A bag-stacking robot turns on a hollow steel pedestal. This part closes the pedestal's top and carries everything that turns. The datum is the vertical turning axis.

- Below: four upright steel box tubes, 140 x 50, on the diagonals. Their outer faces are 495 mm from the axis.
- Above: a flat aluminium seat, 700 mm square. It is held by eight M16 screws at (±300, ±225) and (±225, ±300), and located by two 10 mm dowels at (-262, -262) and (262, 262).
- Side panels stand 404.5 mm from the axis; cover their upper edges.
- Load: 9 kN of weight, 6 kN m of tilt and 3.6 kN m of torque, reversing in each cycle.
- Fitters reach the drive's screws from below, through the middle.
- An M6 earth point is needed on the underside.
- Dusty hall; 40 a year.

The plate has to spread eight screws' load to four corner tubes, and be flat where the seat lies. I plasma-cut it from 25 mm S235, which welds straight to the tubes. Its underside is ground before welding and its top after, which leaves 24 mm and takes out the weld's distortion.

The outline is 850 mm square. It stands about 20 mm over the panels, and its 105 mm corner bevels leave 32 mm outside the tubes for the weld.

The middle is open: a 540 mm square, with a bay between each pair of screws that reaches 345 mm from the axis. That gives access from below, saves about 75 kg, and stays hidden under the seat. Beside each M16 thread, 22 mm of steel remains.

The torque puts only 3.6 / (8 x 0.375) = 1.2 kN across each screw. The threads go right through the plate, so chips and paint can be cleared. The M6 earth thread sits near one edge.

The part in FreeCAD (millimetres):

```python
"""Top plate."""

import FreeCAD as App
import Part
from FreeCAD import Vector


def grid(xs, ys):
    return [(x, y) for x in xs for y in ys]


def both(size):
    return (-size, size)


DOWEL = 10
TOP_T = 24
TOP_HALF = 425
TOP_CORNER = 105
TOP_OPENING, TOP_BAYS = (540, 100), (690, 390, 30)  # under the seat, with a bay between each pair of its screws
PEDESTAL_EARTH = (110, 365)
SEAT_BOLTS = grid(both(300), both(225)) + grid(both(225), both(300))
SEAT_DOWELS = [(-262, -262), (262, 262)]


def block(length, width):
    """A block as thick as the plate, centred on the z axis."""
    return Part.makeBox(length, width, TOP_T, Vector(-length / 2, -width / 2, 0))


def upright_edges(shape):
    return [e for e in shape.Edges if e.BoundBox.ZLength > TOP_T / 2]


def rounded_block(length, width, radius):
    body = block(length, width)
    return body.makeFillet(radius, upright_edges(body))


def drill(shape, points, d):
    """Holes through the plate."""
    return shape.cut([Part.makeCylinder(d / 2, TOP_T, Vector(x, y, 0)) for x, y in points])


plate = block(2 * TOP_HALF, 2 * TOP_HALF)
plate = plate.makeChamfer(TOP_CORNER, upright_edges(plate))
plate = plate.cut(rounded_block(TOP_OPENING[0], TOP_OPENING[0], TOP_OPENING[1]))
bay_length, bay_width, bay_radius = TOP_BAYS
for length, width in ((bay_length, bay_width), (bay_width, bay_length)):
    plate = plate.cut(rounded_block(length, width, bay_radius))
plate = drill(plate, SEAT_BOLTS, 16)
plate = drill(plate, SEAT_DOWELS, DOWEL)
plate = drill(plate, [PEDESTAL_EARTH], 6)

result = plate.removeSplitter()
Part.show(result)
```
